A robot's valve box is a welded shell of 2 mm steel sheet, 250 x 170 mm outside and open at the top. Its edges are too thin to seal against or to hold screws, so it needs a frame along the top.

The lid is a 2 mm sheet of the same outline, on a 1 mm rubber gasket. It has eight holes for M4 screws: at the corners and the middles of the sides, 117 mm from centre lengthwise and 77 mm across.

An air regulator goes in from above after the shell is welded and painted. It reaches 107 mm from the centre lengthwise and 62 mm across.

The closed box must keep out spray and dust to IP54. Lid screws are undone at each service, and are set with a threadlocker that also seals the thread. 300 boxes a year.

The rim is a flat frame with the box's outline, 250 x 170 mm, and a 218 x 138 mm opening. Its width of 16 mm puts the screws in the middle of the band, with gasket on both sides of each one. A wider band would block the regulator, which passes the opening's end with 2 mm to spare.

At 4 mm thick it gives an M4 screw more than five turns of thread, so no nuts are needed inside the box. The threads run right through into the box, where the gasket can't close them, so the threadlocker seals them and is renewed at each service. The frame also stays flatter between screws than the sheet would.

The frame is laser-cut in one piece from S235, which welds readily to the shell. One piece has no joints across the sealing face. The opening's corners have a 4 mm radius. The eight threads are tapped in a jig, so that they match the lid. After welding all round, the rim is powder-coated together with the box, with its eight threads plugged, as the powder would jam them.

CAD program (FreeCAD, mm):

```python
"""Box rim."""

import FreeCAD as App
import Part
from FreeCAD import Vector

BOX_L = 250
BOX_W = 170
RIM_T, RIM_W = 4, 16
LID_BOLTS = [(i * (BOX_L - RIM_W) / 2, j * (BOX_W - RIM_W) / 2) for i in (-1, 0, 1) for j in (-1, 0, 1) if i or j]
BOLT_D = 4  # M4 threads
CORNER_R = 4


def centred_box(length, width, z, height):
    return Part.makeBox(length, width, height, Vector(-length / 2, -width / 2, z))


blank = centred_box(BOX_L, BOX_W, 0, RIM_T)

opening = centred_box(BOX_L - 2 * RIM_W, BOX_W - 2 * RIM_W, -1, RIM_T + 2)
upright = [e for e in opening.Edges if e.BoundBox.ZLength > 1]
opening = opening.makeFillet(CORNER_R, upright)

holes = [Part.makeCylinder(BOLT_D / 2, RIM_T + 2, Vector(x, y, -1)) for x, y in LID_BOLTS]

result = blank.cut([opening, *holes])
Part.show(result)
```
